Design the link between a robot's shoulder and elbow housings; we need 400 a year. Measure z from the shoulder housing's port face; the elbow's face is at 221 mm. Each housing has a shoulder 7.5 mm from its face, then a 90.94 mm spigot that ends 32 mm from the face.

Each spigot has sixteen radial M5 threads, 14.5 mm from its face and evenly spaced, the first 11.25° from a 4 mm key pin. The pin is 10.5 mm from the face and stands out to 49.5 mm radius; both pins are at the same angle. Plastic collars close round the link with a 100.6 mm bore. A cable harness runs through the middle.

The peak load is 345 Nm of bending, in either direction. With the arm upright, the robot's base joint can also twist the link with 345 Nm. Stiffness matters more than strength, and the surface between the collars is in view.

The link has to be stiff in bending and twist, hollow, and 100 mm outside to fill the collars. A round tube does all three. I turn it from 4 inch 6061-T6 tube and leave the stock's 88.9 mm bore in the middle, so only the ends are bored.

Each end is opened to 91 mm, 0.06 mm over the spigot, and for 2 mm beyond the spigot's end so that it can't bottom. The tube is 206 mm long and meets both shoulders. Each end has sixteen 5.5 mm holes on 10 mm spot faces, 0.4 mm deep, which give the button heads a flat seat on the round surface.

An open slot, 4.02 mm wide, slides over each key pin and sets the two housings in line. The weakest section is through a ring of holes, where 345 Nm gives under 20 MPa in bending, and under 10 MPa of shear in twist. Anodising finishes the visible surface.

CAD program (CadQuery, mm):

```python
"""Arm tube."""

from math import cos, radians, sin
import cadquery as cq

UPPER_ARM = 411
PORT = {2: 106, 3: 84}  # distance of each port's face
TUBE_D = 100
TUBE_LENGTH = UPPER_ARM - PORT[2] - PORT[3]
LEAD_IN = 0.4
TRUE_FIT = 0.02
STEP_HIGH = 7.5
SPIGOT_HIGH = 32
TUBE_BORE = 91
TUBE_SCREWS = 16
TUBE_SCREW_AT = 14.5
TUBE_SPOT, TUBE_KEY, TUBE_KEY_AT = (10, 0.4), 4, 10.5  # the screws' spot faces (diameter, depth); the pin that clocks the tube
M5_CLEARANCE = 5.5
ABOVE = 1  # the cutters start this far outside the tube


def radial(r, angle, z):
    """z points outward, x up."""
    c, s = cos(radians(angle)), sin(radians(angle))
    return cq.Plane(origin=(r * c, r * s, z), xDir=(0, 0, 1), normal=(c, s, 0))


def arm_tube_profile():
    return [
        (TUBE_D / 2, STEP_HIGH),
        (TUBE_D / 2, TUBE_LENGTH - STEP_HIGH),
        (TUBE_BORE / 2, TUBE_LENGTH - STEP_HIGH),
        (TUBE_BORE / 2, TUBE_LENGTH - SPIGOT_HIGH - 2),
        (88.9 / 2, TUBE_LENGTH - SPIGOT_HIGH - 2),
        (88.9 / 2, SPIGOT_HIGH + 2),
        (TUBE_BORE / 2, SPIGOT_HIGH + 2),
        (TUBE_BORE / 2, STEP_HIGH),
    ]


tube = (
    cq.Workplane("XZ")
    .polyline(arm_tube_profile())
    .close()
    .revolve(360, (0, 0), (0, 1))
    .faces("<Z or >Z")
    .edges()
    .chamfer(LEAD_IN)
    .edges(cq.selectors.RadiusNthSelector(0))
    .chamfer(LEAD_IN)
)

# tube screws: a pair at each angle
for k in range(TUBE_SCREWS):
    at = radial(TUBE_D / 2 + ABOVE, 360 * (k + 0.5) / TUBE_SCREWS, 0)
    tube = (
        tube.copyWorkplane(cq.Workplane(at))
        .pushPoints([(TUBE_SCREW_AT, 0), (TUBE_LENGTH - TUBE_SCREW_AT, 0)])
        .cboreHole(M5_CLEARANCE, TUBE_SPOT[0], TUBE_SPOT[1] + ABOVE, 5.5 + ABOVE)
    )

# a slot for each key pin
key_slots = (
    cq.Workplane(radial(TUBE_D / 2 - 5, 0, 0))
    .pushPoints([(0, 0), (TUBE_LENGTH, 0)])
    .slot2D(2 * TUBE_KEY_AT + 1 + TUBE_KEY + TRUE_FIT, TUBE_KEY + TRUE_FIT)
    .extrude(5 + ABOVE)
)

result = tube.cut(key_slots)
```
